An intermediate gear in a toy's small reduction drive turns free on a fixed 1.5 mm steel pin. Heights are in mm above a plane 0.1 mm below the housing's underside.

- A nylon pinion drives it: 11 teeth, module 0.4, 25 degrees, profile shift +0.2, axis 8.4 mm away. The teeth are free from z 9.25 to 11.25; below that the pinion is a solid 5.5 mm round.
- It drives a nylon wheel on that same second axis: 31 teeth, shift -0.2, z 11.4 to 14.7.
- Below, it rests on another gear's end face, 5.3 mm across, at z 7.2; that gear is acetal and turns at 4800 rpm. A fixed plate lies above at z 15.
- A motor pinion turns beneath it, with its top at z 9.0, beginning 4.4 mm from the pin's axis.
- Torque up to 17 mN m from the motor, and 34 when a child forces the output's rotor blade back against it, since the gears' friction then adds to the load; 604 rpm, both directions, greased.
- One a unit, 50,000 a year.

Both mates are nylon, so I choose acetal: unlike plastics wear less on each other. The hub's end does run on acetal, but in grease and under no more than the gear's own weight, less than half a gram. The 8.4 mm centres at module 0.4 allow 42 teeth a pair, which sets a wheel of 31 and a pinion of 11, moulded as one.

The wheel is 1.55 mm thick, from z = 9.55 to 11.1. It meshes with the free part of the driving teeth and passes 0.55 mm over the motor pinion. A slim hub of 3.4 mm reaches down to the end face below. The pinion is 3.7 mm long and covers the whole driven wheel, with 0.2 mm of float under the plate.

At 17 mN m the pinion's teeth see 17 / 2.2 = 7.7 N. With a lever of 0.67 mm and a root 0.71 mm thick over 3.3 mm, the bending stress is 6 x 7.7 x 0.67 / (3.3 x 0.71²), about 19 MPa. With the blade forced back they see 34 / 2.2 = 15.5 N and about 37 MPa, which acetal, with a yield stress near 65 MPa, stands for a moment. The tooth roots are round to keep the notch effect low. The gate sits in a well 0.6 mm deep in the hub's end, so its stub can't rub.

The part in CadQuery (millimetres):

```python
"""Third gear."""

import math
import cadquery as cq

BEAM_T = 7.8
DRAFT = 0.55
LEAD_IN = 0.3
TOP = 23.9
WALL = 1.0
FIT = 0.1  # between mouldings that lie one in the other
TRAY_TOP = TOP - BEAM_T - FIT  # top of the fixed plate over the gear; TRAY_Z is its underside
TRAY_Z = TRAY_TOP - WALL
MODULE, PINION_TEETH, WHEEL_TEETH, BACKLASH = 0.4, 11, 31, 0.05
PRESSURE, SHIFT, ADDENDUM = 25, 0.2, 0.95  # a broad, round root, for a blade that is forced against the motor
TRAIN_ANGLE = -27
GEAR_BORE = 1.6
PIN_BOSS = 3.4
FLOAT, END_FLOAT = 0.05, 0.2  # under each gear, and over the top one on a pin
BEVEL_Z = (3.0, 7.2)  # the gear below: its own thrust face, and the end face that this gear rests on
THIRD_Z = (9.55, 11.1, TRAY_Z - END_FLOAT)  # third gear: underside of wheel, top of wheel, top of pinion
WELL, WELL_DEEP, WELL_DRAFT = 1.8, 0.6, 15
THIRD_WELL = 1.3


def flank(module, teeth, shift, tip, backlash=BACKLASH, pressure=20):
    """Radius of the root, and radius and half angle of an involute tooth: foot of the involute, middle, tip."""
    pressure, pitch = math.radians(pressure), module * teeth / 2
    base, root = pitch * math.cos(pressure), pitch - module * (1.25 - shift)
    foot = max(base, root + 0.25 * module)
    thick = module * (math.pi / 2 + 2 * shift * math.tan(pressure)) - backlash

    def half(r):
        roll = math.acos(min(base / r, 1))
        return thick / (2 * pitch) + math.tan(pressure) - pressure - math.tan(roll) + roll

    return root, [(r, half(r)) for r in (foot, 0.6 * foot + 0.4 * tip, tip)]


def polar(r, angle):
    """The point at a radius and an angle in radians."""
    return r * math.cos(angle), r * math.sin(angle)


def toothed(plane, root, side, teeth, phase=0):
    """A wheel's outline from one side of a tooth, as flank() gives it."""
    step = 2 * math.pi / teeth
    start = math.radians(phase)
    foot, foot_half = side[0]
    wheel = plane.moveTo(*polar(foot, start - foot_half))
    for k in range(teeth):
        turn = start + k * step
        rise, fall = ([polar(r, turn + way * a) for r, a in side] for way in (-1, 1))
        wheel = (
            wheel.threePointArc(rise[1], rise[2])
            .lineTo(*fall[2])
            .threePointArc(fall[1], fall[0])
            .threePointArc(polar(root, turn + step / 2), polar(foot, turn + step - foot_half))
        )
    return wheel.close()


def spur(teeth, z, height):
    """One of the drive's spur gears from height z up, with a tooth along the line of centres."""
    shift = SHIFT if teeth == PINION_TEETH else -SHIFT
    root, side = flank(MODULE, teeth, shift, MODULE * (teeth / 2 + shift + ADDENDUM), pressure=PRESSURE)
    plane = cq.Workplane("XY", origin=(0, 0, z))
    return toothed(plane, root, side, teeth, TRAIN_ANGLE).extrude(height)


bottom, middle, top = THIRD_Z
underside = BEVEL_Z[1] + FLOAT

boss = cq.Workplane("XY", origin=(0, 0, underside)).circle(PIN_BOSS / 2).extrude(bottom - underside, taper=-DRAFT)
bore = cq.Workplane("XY").circle(GEAR_BORE / 2).extrude(TOP)

# Cone that gives the bore its lead-in
mouth = (
    cq.Workplane("XY", origin=(0, 0, underside))
    .circle(GEAR_BORE / 2 + LEAD_IN)
    .extrude(1.5 * LEAD_IN, taper=45)
)

# The well for the gear's gate, in the underside
gate_well = (
    cq.Workplane("XY", origin=(THIRD_WELL, 0, underside))
    .circle(WELL / 2)
    .extrude(WELL_DEEP, taper=WELL_DRAFT)
)

result = (
    boss.union(spur(WHEEL_TEETH, bottom, middle - bottom))
    .union(spur(PINION_TEETH, middle, top - middle))
    .cut(bore)
    .cut(mouth)
    .cut(gate_well)
)
```
